In the middle of an electric drone, each battery pole needs a conductor that shares 410 A in hover, and 865 A for seconds, among four arms; two conductors lie one above the other in a round box of 112 mm inside. From the box's centre, x aft, each conductor takes M6 cable lugs 42 mm out on both axes, rests on M6 insulators at (0, 26) and (0, −26), and is fed by M10 studs: one pole at (22, 14) and (−22, −14), the other at (22, −14) and (−22, 14), whose 27 mm insulating sleeves pass through the upper conductor. One feed may have to carry 437 A alone, and ten conductors are needed a year.

The two poles' feeds are mirror images, so one pattern serves both if the lower piece is turned over. Each disc has 11 mm holes for its own studs and 30 mm holes at the other pole's, which in the upper disc clear the sleeves by 1.5 mm.

I laser-cut it from 6 mm copper, 108 mm across, which leaves 2 mm to the box. The lugs' four M6 threads set the thickness. In soft copper I want at least one diameter of thread, and a tapped disc needs no nuts underneath.

Current asks for less. If one feed carries 437 A, half of it must cross to the far arms. Even through the 22 mm between the two large holes alone, that is 218 A on 133 mm², or 1.6 A/mm². Two 6.6 mm holes take the insulators' screws. Tin plating keeps the contact faces from oxidising.

The part in OpenSCAD (millimetres):

```openscad
// Busbar.

$fn = 192;

CLEAR_6 = 6.6;  // ISO 273 medium
CLEAR_10 = 11;
BUSBAR_D = 108;
BUSBAR_T = 6;
LUG_R = 42;
LUG_THREAD = 6;
FEED_AT = [22, 14];
FEED_PASS_D = 30;
INSULATORS = [[0, -26], [0, 26]];

LUG_POINTS = [[LUG_R, 0], [0, LUG_R], [-LUG_R, 0], [0, -LUG_R]];
FEEDS = [FEED_AT, -FEED_AT];  // on the plus busbar; the minus busbar is the same piece, turned over
MINUS_FEEDS = [for (p = FEEDS) [p.x, -p.y]];

// Round holes in the outline.
module holes(points, d) {
    for (p = points)
        translate(p) circle(d = d);
}

module busbar_outline() {
    difference() {
        circle(d = BUSBAR_D);
        holes(INSULATORS, CLEAR_6);
        holes(FEEDS, CLEAR_10);
        holes(MINUS_FEEDS, FEED_PASS_D);  // the other pole's feeds pass here
        holes(LUG_POINTS, LUG_THREAD);  // threads right through the plate
    }
}

linear_extrude(height = BUSBAR_T)
    busbar_outline();
```
